A gripper's jaw carries the user's finger and slides 60 mm in an open, greased T-slot of hard-anodised aluminium. With the inner end of its finger face as datum, the slot is 16.98 mm wide between lips whose undersides lie 10.5 mm down and whose lower corners have 1.2 mm chamfers, over a space 30.5 mm wide and 14.98 mm high; a pinion of module 1, 20° and 24 teeth, 26 mm to the side and 11.5 to 23.5 mm down, meshes from 14.7 to 74.7 mm along, and a driver on the inner end has M6 screws 7.5 and 19.5 mm down and 3 mm pins 13.5 mm down, 5.2 mm each side. Fingers use three M6 screws in 9 mm sleeves, 15 mm apart, the first 12 mm from the outer end; the jaw sees 2,500 N of pull-off and 111 N m of tipping, may be 103.5 mm long, and 1,600 are made yearly.

Tipping decides the length, because edge pressure falls with its square. I use nearly all the room: 102.5 mm, of which 101 mm bears. The couple gives 6 × 111,500 / 101² = 66 N/mm at the end, or 9 MPa on ledges 2.7 and 4.55 mm wide.

The jaw is milled from 16MnCr5 flat bar, its rack is cut, and it is case-hardened and ground. That gives hard teeth and sliding faces over a tough core. The neck sideways and the foot in height run with about 0.045 mm of play.

The rack lies in the foot's flank. Its 26 gaps reach about three pitches beyond the mesh at both ends of travel. Chamfers of 2.6 mm along that flank are deeper than the 2.25 mm teeth, so the teeth end 0.35 mm clear of the ledge and sole, and only plain steel slides. For grinding, the jaw is located on pins in its rack, which keeps the guide faces true to the teeth.

CAD program (FreeCAD, mm):

```python
"""Jaw. T-section slide with its rack toward +Y. Origin: middle of the finger face's inner end."""

import math
import FreeCAD as App
import Part
from FreeCAD import Vector

PITCH = {5: 0.8, 6: 1.0, 10: 1.5}  # ISO metric coarse
DRILL_ANGLE = 140
BREAK = 0.4  # broken edges and lead-ins
COAT = 0.025  # what the body's hard anodising takes off a bore or slot; its fits leave room for that
LENGTH, HEIGHT = 176, 76.5
LANE_Y = 26
NECK_W = 17  # T-guide
LIP_H = 6.5
FOOT_H = 15
LIP_Z = HEIGHT - LIP_H
FLOOR_Z = LIP_Z - FOOT_H
JAW_L, JAW_PROUD, JAW_INSET, JAW_CHAMFER = 102.5, 4, 0.2, 0.75
JAW_FOOT_W, JAW_ROOT_R, GUIDE_PLAY = 30, 0.8, 0.045 + COAT
JAW_TOP_Z = HEIGHT + JAW_PROUD
JAW_X = LENGTH / 2 - JAW_INSET - JAW_L  # inner end, open
JAW_NECK_W = NECK_W - GUIDE_PLAY
JAW_LEDGE = JAW_TOP_Z - LIP_Z + GUIDE_PLAY / 2  # below the finger face
JAW_H = JAW_TOP_Z - FLOOR_Z - GUIDE_PLAY / 2
FINGER_FIRST, FINGER_PITCH, FINGER_COUNT, FINGER_SEAT_D, FINGER_MOUTH = 12, 15, 3, 9, 9.3
FINGER_SEAT, FINGER_THREAD, FINGER_DEPTH = 2.1, 14, 17
FINGER_XS = [JAW_L - FINGER_FIRST - k * FINGER_PITCH for k in range(FINGER_COUNT)]
M6 = 6
M6_MOUTH = 6.6
M6_THREAD = 14
M6_DEPTH = 17
JAW_SCREW_DROPS = (7.5, 19.5)
PIN_DROP, PIN_YS = sum(JAW_SCREW_DROPS) / 2, (-5.2, 5.2)
PIN_D = 3
PIN_HOLE = 4.5
MODULE, TEETH, PRESSURE_ANGLE = 1, 24, 20
BACKLASH = 0.05  # of one mesh in all; pinions are graded over pins and paired with their jaws
THINNING = BACKLASH / 2  # off the teeth of the rack, and off those of the pinion
PITCH_R, TOOTH_PITCH = MODULE * TEETH / 2, MODULE * math.pi
RACK_CHAMFER = 2.6  # deeper than the teeth, so that they end clear of the ledge and the sole that slide in the guide
RACK_GAPS, RACK_LEAD = 26, 3  # gaps in all, and between the pinion and the jaw's inner end
RACK_X = -JAW_X - RACK_LEAD * TOOTH_PITCH  # first gap, from the jaw's inner end


def core(thread):
    """Tap drill of a coarse thread."""
    return thread - PITCH[thread]


def point(d):
    """Height of a drill's point."""
    return d / 2 / math.tan(math.radians(DRILL_ANGLE / 2))


def polygon(points):
    """A flat face from its corners."""
    return Part.Face(Part.makePolygon([*points, points[0]]))


def half_section(outline):
    """The face to revolve about Z, from corners given as (diameter, z)."""
    return polygon([Vector(d / 2, 0, z) for d, z in outline])


def hole(*steps, mouth):
    """A stepped hole down from z = 0, steps as (diameter, depth); countersunk to mouth, and ending in the drill's point."""
    top = -(mouth - steps[0][0]) / 2
    outline = [(0, 0), (mouth, 0)]
    for d, depth in steps:
        outline += [(d, top), (d, -depth)]
        top = -depth
    outline.append((0, top - point(steps[-1][0])))
    return half_section(outline).revolve(Vector(0, 0, 0), Vector(0, 0, 1), 360)


def tapped(thread, length, depth, mouth):
    return hole((thread, length), (core(thread), depth), mouth=mouth)


def mirrored(half):
    """A closed outline from its right half."""
    return [*half, *[(-u, v) for u, v in reversed(half)]]


def jaw_outline():
    """The jaw's T-section as (y, z), z = 0 on the finger face; the root radii are added to it."""
    neck, foot = JAW_NECK_W / 2, JAW_FOOT_W / 2

    def half(c):
        return [(foot - c, -JAW_H), (foot, c - JAW_H), (foot, -JAW_LEDGE - c), (foot - c, -JAW_LEDGE), (neck, -JAW_LEDGE), (neck, -JAW_CHAMFER), (neck - JAW_CHAMFER, 0)]

    return [*half(RACK_CHAMFER), *[(-y, z) for y, z in reversed(half(JAW_CHAMFER))]]


flank = math.tan(math.radians(PRESSURE_ANGLE))
gap = (TOOTH_PITCH / 2 + THINNING) / 2

jaw = polygon([Vector(0, y, z) for y, z in jaw_outline()]).extrude(Vector(JAW_L, 0, 0))
roots = [e for e in jaw.Edges if abs(e.CenterOfMass.z + JAW_LEDGE) < 1e-6 and abs(e.CenterOfMass.y) < NECK_W / 2]
jaw = jaw.makeFillet(JAW_ROOT_R, roots)
ends = [e for e in jaw.Edges if abs(e.CenterOfMass.x - JAW_L / 2) > JAW_L / 2 - 1e-4]
jaw = jaw.makeChamfer(JAW_CHAMFER, ends)

# rack
gap_outline = mirrored([(gap + y * flank, y) for y in (-1.25 * MODULE, 1.25 * MODULE)])
rack_gap = polygon([Vector(x, y, 0) for x, y in gap_outline]).extrude(Vector(0, 0, -JAW_H))
jaw = jaw.cut([rack_gap.translated(Vector(RACK_X + k * TOOTH_PITCH, LANE_Y - PITCH_R, 0)) for k in range(RACK_GAPS)])

finger_hole = hole((FINGER_SEAT_D, FINGER_SEAT), (M6, FINGER_THREAD), (core(M6), FINGER_DEPTH), mouth=FINGER_MOUTH)
holes = [finger_hole.translated(Vector(x, 0, 0)) for x in FINGER_XS]

# inner end
inward = (Vector(0, 0, 0), Vector(0, 1, 0), -90)
screw_hole = tapped(M6, M6_THREAD, M6_DEPTH, M6_MOUTH).rotated(*inward)
holes += [screw_hole.translated(Vector(0, 0, -drop)) for drop in JAW_SCREW_DROPS]
pin_hole = hole((PIN_D, PIN_HOLE), mouth=PIN_D + 2 * BREAK).rotated(*inward)
holes += [pin_hole.translated(Vector(0, y, -PIN_DROP)) for y in PIN_YS]

result = jaw.cut(holes)
Part.show(result)
```
